A string of lamps edges the left foam wing of a flying toy. This part shields the lamps and glows along the whole edge.
- Millimetres; x outward from the toy's middle, y tailward, z up. Wing top: z = 23.8 + 0.213x − 0.149y.
- Edge curve (x,y): 8,-16.5 16,-25 24.5,-37 33.5,-49.5 46,-62 59,-71 74,-77.5 89,-79.5 97,-77.3 101.5,-72.5 102.5,-66 100.5,-60 97.5,-54.5 96,-48.5 93.7,-43 93,-38.5 93.5,-33.5 92.3,-26.5 92.5,-19.5 90,-12.8 85.5,-8.3 81.3,-5 79.5,-0.7 81.3,3.5 86.5,8.5 91,14 93.5,20.5 93.3,26 92.5,31 92.3,37 89.3,43.5 87,50 82,55 78.5,60 74.5,65 68.5,67.5 64,70.5 60,74.5 53,76.3 45.3,73.3 37,67.2 29,60 21,51.3 8,36.5
- Ledge: 4.6 below top, from 2 inside the curve to 4 outside; ends at x=12.15.
- Lamps: ten on the ledge, 0.9 outside the curve, each 2.2 wide and 1.6 high.
- Film on the wing's top: 0.05 thick, ends 2.1 inside the curve.
- Foam body beside the front end, at the height of the wing's top: reaches x=13.5 at y=-17, x=13.4 at y=-18 and x=12.1 at y=-23.
- Vertical holes, 3.6 wide at the top and 3.2 at the foot, open below 6.9 under top: 16.5,-21.2 57.5,-66 95.5,-58 76.3,-0.5 62,68 16.2,41.2
- Falls: 1.5 m.
- 100,000 yearly.

The part must pass light, follow a long wavy edge and take knocks. Translucent PP does all three, and injection moulding gives the curve in one shot.

The section is an angle, not a closed tube: an outer wall and a top flange, both about 0.75 mm thick. It stands on the ledge and leaves room about 4 mm wide for the lamps. The outer wall leans inward as it rises and rounds over at the top, so it leaves the mould freely. The flange reaches 2.6 mm inside the curve, 0.6 mm past the ledge's inner edge, and so hides the joint.

Six bosses hang from the flange into the wing's holes. They taper from 3.3 to 2.9 mm and end 6.6 mm below the wing's top. The foam round them reaches 0.3 mm lower, so a washer squeezes it before it seats on the boss. Each boss has a 1.1 mm pilot for a 1.4 mm tapping screw from below, and no screw shows on top. Both ends are cut at x = 12.2, just clear of the wing root. At the front, though, that cut alone would leave the flange's inner corner about 1.3 mm inside the foam body. So the corner is trimmed along a line from (12.2, -23.4) to (13.8, -17.5), which clears the body by about 0.2 mm.

The model, in build123d:

```python
"""Left light cover."""

import math
from functools import cache
from build123d import *

DRAFT = 1
WING_Z = 23.8
DIHEDRAL = 12
WING_PITCH = 8.5
LEDGE_H = -4.6  # heights on a wing count from its top, offsets from the middle of the border
BORDER = [(8, -16.5), (16, -25), (24.5, -37), (33.5, -49.5), (46, -62), (59, -71), (74, -77.5), (89, -79.5), (97, -77.3), (101.5, -72.5), (102.5, -66), (100.5, -60),
          (97.5, -54.5), (96, -48.5), (93.7, -43), (93, -38.5), (93.5, -33.5), (92.3, -26.5), (92.5, -19.5), (90, -12.8), (85.5, -8.3), (81.3, -5), (79.5, -0.7), (81.3, 3.5),
          (86.5, 8.5), (91, 14), (93.5, 20.5), (93.3, 26), (92.5, 31), (92.3, 37), (89.3, 43.5), (87, 50), (82, 55), (78.5, 60), (74.5, 65), (68.5, 67.5), (64, 70.5),
          (60, 74.5), (53, 76.3), (45.3, 73.3), (37, 67.2), (29, 60), (21, 51.3), (8, 36.5)]
LUGS = [(16.5, -21.2), (57.5, -66), (95.5, -58), (76.3, -0.5), (62, 68), (16.2, 41.2)]
LUG_D = 3.8
LUG_BOSS_D = 3.2
POCKET_H = -6.6
SKIN_T, COVER_WALL = 0.05, 0.75
COVER = [(2.95, LEDGE_H), (2.92, -3.6), (2.89, -2.6), (2.85, -1.6), (2.78, -0.62), (2.5, 0.32), (1.65, SKIN_T + COVER_WALL)]
COVER_INNER, COVER_END_X = -2.6, 12.2
BODY_TRIM = [(11.4, -26.35), (14.6, -14.55), (11.4, -14.55)]  # its first side runs through (12.2, -23.4) and (13.8, -17.5), just clear of the foam body
PILOT_D = 1.1


def tan(angle):
    return math.tan(math.radians(angle))


def wing_z(x, y, h=0):
    return WING_Z + abs(x) * tan(DIHEDRAL) - y * tan(WING_PITCH) + h


def slanted(z, rise, pitch):
    return Plane((0, 0, z), x_dir=(1, 0, tan(rise)), z_dir=(-tan(rise), tan(pitch), 1))


def wing_plane(h=0):
    return slanted(WING_Z + h, DIHEDRAL, WING_PITCH)


def post(x, y, z0, z1, d, draft=DRAFT):
    """A round post or hole, d across at z0 and narrower toward z1."""
    plane, high = Plane((x, y, z0), x_dir=(1, 0, 0), z_dir=(0, 0, math.copysign(1, z1 - z0))), abs(z1 - z0)
    return Solid.make_cone(d / 2, d / 2 - high * tan(draft), high, plane) if draft else Solid.make_cylinder(d / 2, high, plane)


def pilot(x, y, mouth, end):
    """A cored hole for a tapping screw, true to size two millimetres in."""
    return post(x, y, mouth, end, PILOT_D + 0.06, 0.6)


def layer(plane, low, high, size=400):
    return Solid.extrude(Face.make_rect(size, size, plane.offset(low)), plane.z_dir * (high - low))


@cache
def border_stations(count=140):
    middle = Edge.make_spline([Vector(p) for p in BORDER])
    return [(middle.position_at(k / count), middle.tangent_at(k / count).cross(Vector(0, 0, 1))) for k in range(count + 1)]


def border_points(offset, h=None):
    plan = [at + out * offset for at, out in border_stations()]
    return plan if h is None else [Vector(p.X, p.Y, wing_z(p.X, p.Y, h)) for p in plan]


def border_edge(offset, h=None):
    points = border_points(offset, h)
    return Edge.make_spline(points, parameters=list(range(len(points))))


def band_wire(outer, inner, h):
    a, b = border_edge(outer, h), border_edge(inner, h)
    return Wire([a, Edge.make_line(a @ 1, b @ 1), b, Edge.make_line(b @ 0, a @ 0)])


def cover_room():
    return Solid.make_loft([band_wire(offset - COVER_WALL, COVER_INNER - 0.6, h) for offset, h in ((COVER[0][0], LEDGE_H - 0.3), (COVER[4][0] - 0.1, SKIN_T))], ruled=True)


def cover_pilots():
    return [pilot(x, y, wing_z(x, y, POCKET_H - 1), wing_z(x, y, -0.1)) for x, y in LUGS]


@cache
def make_left_light_cover():
    with BuildPart() as cover:
        add(Solid.make_loft([band_wire(offset, COVER_INNER, h) for offset, h in COVER]))
        add(cover_room(), mode=Mode.SUBTRACT)
        split(bisect_by=Plane.YZ.offset(COVER_END_X))
        add(Solid.extrude(Face(Wire.make_polygon([(x, y, 0) for x, y in BODY_TRIM])), (0, 0, 70)), mode=Mode.SUBTRACT)  # the flange's front corner
        flange = layer(wing_plane(SKIN_T), 0, COVER_WALL * wing_plane().z_dir.Z)
        for x, y in LUGS:
            add(post(x, y, 0, 70, LUG_D, 0) & flange)
            add(post(x, y, wing_z(x, y, 1), wing_z(x, y, POCKET_H), LUG_BOSS_D + 0.1, 1.5) & layer(wing_plane(0.5), -20, 0))
        add(cover_pilots(), mode=Mode.SUBTRACT)
    return cover.part


result = make_left_light_cover()
```
